This plate carries a mains socket's shutter and shuts two contact clips in behind it. Datum: socket axis, on the sliding face; heights forward. x runs along the strip, y up; u, through the pin holes, falls 45° from x; v points to the earth pin.

The well's floor is 9.5 mm ahead, the back part 1.8 behind. Bosses of 4.43 pass at v = ±17, pegs of 2.4 at ±(15.5, -12). Clips need openings 5.5 (x) by 8 (y) at u = ±9.5 and pull forward with 27 N each. An earth strap, 0.8 x 5, passes at x = 16; its pad, 6.7 ahead at v = 10, takes 100 N and has a 4 mm rivet head behind.

Shutter: keel 3 wide, v = 5.5 to -6.7, sliding 5.8 toward -v; wing 26 wide, 1.25 up, v = 2.8 to -3.6. Tipped, it must jam; no 1 mm wire may pass its nose. Spring: 3.5 mm, axis 4.3 up, ending at v = -13.3.

Flame class V-0; 200,000 yearly.

All the guides, stops and supports face forward, so they can be moulded in one piece with the plate. The material is V-0 polycarbonate.

The plate is 38 x 31.4 x 1.8 mm. Its tall walls reach the well's floor, so the plate is clamped between floor and back part and can take the clips' pull.

Two ribs 1 mm high guide the keel with 0.1 mm of play a side. A block at v = -12.5 stops it after 5.8 mm, and a recess higher in the same block seats the spring. Two walls stand along the shutter's nose, up to the floor, to block a wire; the gap between them lets the keel through.

Behind the wing stand two steps 0.55 mm high. A level wing passes 0.7 mm above them. A tipped one drops that far at 3.5 degrees (0.7 over 11.5 mm) and jams.

A tube under the earth pad carries the 100 N at about 4 MPa, and its 5 mm bore clears the rivet head.

CAD program (OpenSCAD, mm):

```openscad
/*
Shutter plate. Carries the shutter and its spring, and shuts the clips in their pockets.

z = 0 is the socket's front face, so the sliding face, the brief's datum, lies at z = -26.
*/

$fn = 96;

DRAFT = 0.5;
BOSS_D = 4.6;
TAIL_W = 5;
WELL_DEEP = 15;
TURN = -45;
WELL_WALL = 1.5;
PINS_APART = 19;
EARTH_OFF = 10;
TURN_COS = cos(TURN);
TURN_SIN = sin(TURN);
FLOOR_Z = -WELL_DEEP - WELL_WALL;
EARTH_AT = [-EARTH_OFF * TURN_SIN, EARTH_OFF * TURN_COS];
LINE_AT = [PINS_APART / 2 * TURN_COS, PINS_APART / 2 * TURN_SIN];
COLLAR_T = 2;
STRAP_T = 0.8;
STRAP_W = 7.6;
STRAP_X = 16;
STRAP_Z = FLOOR_Z - COLLAR_T;
DECK_Z = -26;
DECK_T = 1.8;
DECK = [38, 31.4];
RIB = 1.3;
BOSS_OFF = 17;
PEG_D = 2.4;
PEGS_AT = [[15.5, -12], [-15.5, 12]];
SCREWS_AT = [for (side = [1, -1]) [-side * BOSS_OFF * TURN_SIN, side * BOSS_OFF * TURN_COS]];
SHUTTER_W = 26;
SHUTTER_NOSE = 2.8;
SHUTTER_HEEL = -3.6;
SHUTTER_TRAVEL = 5.8;
KEEL_W = 3;
KEEL_NOSE = 5.5;
KEEL_HEEL = -6.7;
HUB_W = 6.6;
HUB_H = 8.9;
GUIDE_PLAY = 0.1;
GUIDE_H = 1;
STEP_X = 12.8;
STEP_W = 3;
STEP_H = 0.55;
STEP_GAP = 0.3;
SPRING_D = 3.5;
SPRING_L = 12.5;
SPRING_Y = -0.8;
SPRING_Z = 4.3;
WINDOW = [5.6, 8.2, 1];
CLIPS_AT = [-LINE_AT, LINE_AT];  // neutral and line

// How far a drafted side leans over the given height.
function lean(height) = height * tan(DRAFT);

track = KEEL_W / 2 + GUIDE_PLAY;
stop = KEEL_HEEL - SHUTTER_TRAVEL;
seat = SPRING_Y - SPRING_L;
guide_x = track + RIB / 2;
wall_end = SHUTTER_W / 2 + RIB;
stop_t = stop - seat + RIB;
ring_h = STRAP_Z - STRAP_T - DECK_Z;

module rounded_rect(size, r) {
    offset(r = r) offset(delta = -r) square(size, center = true);
}

// a block on its larger face, with all four sides leaning in
module drafted_block(size, height) {
    linear_extrude(height, scale = [for (s = size) 1 - 2 * lean(height) / s])
        square(size, center = true);
}

// the deck, with the slot for the earth strap
module deck() {
    translate([0, 0, -DECK_T])
        linear_extrude(DECK_T)
            difference() {
                rounded_rect(DECK, 3);
                translate([STRAP_X, 0]) square([STRAP_T + 0.8, TAIL_W + 0.8], center = true);
                for (at = CLIPS_AT) translate(at) rounded_rect([WINDOW[0], WINDOW[1]], WINDOW[2]);
                for (at = SCREWS_AT) translate(at) circle(d = BOSS_D);
                for (at = PEGS_AT) translate(at) circle(r = PEG_D / 2 + GUIDE_PLAY);
            }
}

// guides for the keel
module guides() {
    for (side = [1, -1])
        translate([side * guide_x - RIB / 2, stop, 0])
            cube([RIB, KEEL_NOSE - stop, GUIDE_H]);
}

// steps that catch a tipped shutter
module steps() {
    for (side = [1, -1])
        translate([side * STEP_X - STEP_W / 2, SHUTTER_HEEL - STEP_GAP - RIB, 0])
            cube([STEP_W, RIB, STEP_H]);
}

// walls up to the well's floor: two along the nose, which no wire gets past, and the stop behind the keel
module walls() {
    for (side = [1, -1])
        translate([side * (wall_end + guide_x) / 2, SHUTTER_NOSE + RIB / 2, 0])
            drafted_block([wall_end - guide_x, RIB], FLOOR_Z - DECK_Z);
    translate([0, stop - stop_t / 2, 0])
        drafted_block([HUB_W, stop_t], FLOOR_Z - DECK_Z);
}

// the spring's seat, wider towards its open top
module spring_seat() {
    translate([0, seat + RIB / 2, SPRING_Z - SPRING_D / 2 - 0.05 + HUB_H])
        mirror([0, 0, 1])
            drafted_block([SPRING_D + 0.4 + 2 * lean(HUB_H), RIB + 2 * lean(HUB_H)], HUB_H);
}

// holds the earth pin against the plug
module earth_ring() {
    translate(concat(EARTH_AT, 0))
        rotate_extrude()
            polygon([
                [STRAP_W / 2 - RIB, 0],
                [STRAP_W / 2, 0],
                [STRAP_W / 2 - lean(ring_h), ring_h],
                [STRAP_W / 2 - RIB + lean(ring_h), ring_h]
            ]);
}

translate([0, 0, DECK_Z])
    union() {
        deck();
        rotate([0, 0, TURN])
            difference() {
                union() {
                    guides();
                    steps();
                    walls();
                }
                spring_seat();
            }
        earth_ring();
    }
```
